On the console of a laser cutter, keyboard and mouse share one tray, and the mouse must not run into the keyboard. Please design something that keeps them apart.

The tray is bent from 3 mm steel and gets its powder coat once everything is on it. It is 420 mm wide and open at both ends. Lips along its front and rear edges stand 184 mm apart inside and rise 11 mm above the floor. They run into the floor with an inner radius of 3 mm.

Measured from the tray's left end, the keyboard occupies 10 to 300 mm; it is 11 mm high. The mouse needs at least the last 110 mm on the right.

Hands and sleeves brush over the part all day, in a dusty workshop. Allow for a sideways push of 50 N. We need 300 a year, one for each machine.

A low fence is enough to part keyboard and mouse. I cut a plain strip from 2 mm DC01 with the laser and weld it upright on the tray's floor, so it is powder-coated along with the tray and has no screws to catch dust.

It is 11 mm high, level with the lips and the keys, so it doesn't stand up above either. The length is 178 mm, not the full 184: the floor is flat only between the two 3 mm bend radii, and a longer strip with square corners would ride up on them.

With its middle 306 mm from the left end, it leaves 5 mm beside the keyboard and 113 mm for the mouse.

A push of 50 N at the top edge gives 50 x 11 = 550 N mm at the foot. A fingertip can put all of it on the last 10 mm at one end. With a section modulus there of 10 x 2² / 6 = 6.67 mm³, that is 82 MPa, and DC01 yields at 140 MPa or more. For this, a stitch of the weld sits at each end of the strip. The strip is tumbled before welding, which takes the sharpness off edges that hands touch.

The part in CadQuery (millimetres):

```python
"""Tray divider.

The origin is in the middle of its foot, on the tray's floor and 306 from the tray's left end.
x runs to the right, y to the rear, z up.
"""

import cadquery as cq

SHEET = 2  # the strip's thickness; its cut edges are tumbled 0.2 to 0.5, and drawn square
PLATE = 3  # the tray's thickness, and the inner radius of its bends
DESK = (420, 190, 14)

result = cq.Workplane("XY").box(
    SHEET, DESK[1] - 4 * PLATE, DESK[2] - PLATE, centered=(True, True, False)
)
```
